- One bolt holds a belt clutch on an engine's crankshaft. It is supplied loose and fitted by the workshop; 20,000 a year.
- Datum: outer end face of the clutch's hollow shaft.
- The crankshaft's end lies 155 mm in from there, tapped M12 x 1.25 with 35 mm of usable thread.
- The way in is a 15.5 mm bore that narrows to 12.8 mm for the last stretch.
- Under the head go a spring washer and a flat washer, 5 mm together when tight. The spring washer has a 12.2 mm bore with a rounded edge.
- The clutch's cover has a 26 mm hole and must come off over the fitted head.
- Clamp load wanted: about 30 kN, at 68 N m.
- Splashes and road dirt; removed several times in its life.

The length adds up from the joint: 5 mm of washers, 155 mm to the crankshaft and 30 mm of thread in it make 190 mm. Those 30 mm are 2.5 diameters, and 5 mm of tapped depth stays free.

At 68 N m and a torque factor of 0.18 the pull is 68 / (0.18 × 0.012) = 31.5 kN. Over the thread's 92 mm² that is 342 MPa, comfortable for class 8.8. So I use 23MnB4, cold headed, thread rolled, tempered and zinc plated with yellow passivation.

Only 34 mm is threaded. The rest is a plain 12 mm shank, with 0.4 mm a side in the 12.8 mm stretch.

The hexagon is 18 mm across flats and 8 mm high, under 21 mm over its corners, so the cover comes off over it with room to spare. A 0.6 mm fillet under the head eases the stress there, and the washer's rounded bore clears it.

CAD program (CadQuery, mm):

```python
"""Mounting bolt."""

import math
import cadquery as cq

BOLT_D = 12
BOLT_L = 190
HEAD_AF = 18
HEAD_H = 8
HEAD_FILLET = 0.6  # under the head, to ISO 885; the spring washer's rounded bore clears it


def tan(degrees):
    return math.tan(math.radians(degrees))


# the head bears on z = 0
corner_r = HEAD_AF / 2 / math.cos(math.radians(30))
face_r = HEAD_AF / 2 - 0.3

# hexagon head, its corners trimmed by a 30 degree cone
crown = (
    cq.Workplane("XZ")
    .polyline([
        (0, 0),
        (HEAD_AF, 0),
        (HEAD_AF, HEAD_H - (HEAD_AF - face_r) * tan(30)),
        (face_r, HEAD_H),
        (0, HEAD_H),
    ])
    .close()
    .revolve(360, (0, 0, 0), (0, 1, 0))
)
head = cq.Workplane("XY").polygon(6, 2 * corner_r).extrude(HEAD_H).intersect(crown)

# shank with chamfered tip, flaring into the fillet under the head
shank_r = BOLT_D / 2
arc_mid = HEAD_FILLET * (1 - math.sqrt(0.5))
shank = (
    cq.Workplane("XZ")
    .moveTo(0, -BOLT_L)
    .lineTo(shank_r - 0.9, -BOLT_L)
    .lineTo(shank_r, 0.9 - BOLT_L)
    .lineTo(shank_r, -HEAD_FILLET)
    .threePointArc((shank_r + arc_mid, -arc_mid), (shank_r + HEAD_FILLET, 0))
    .lineTo(0, 0)
    .close()
    .revolve(360, (0, 0, 0), (0, 1, 0))
)

result = head.union(shank)
```
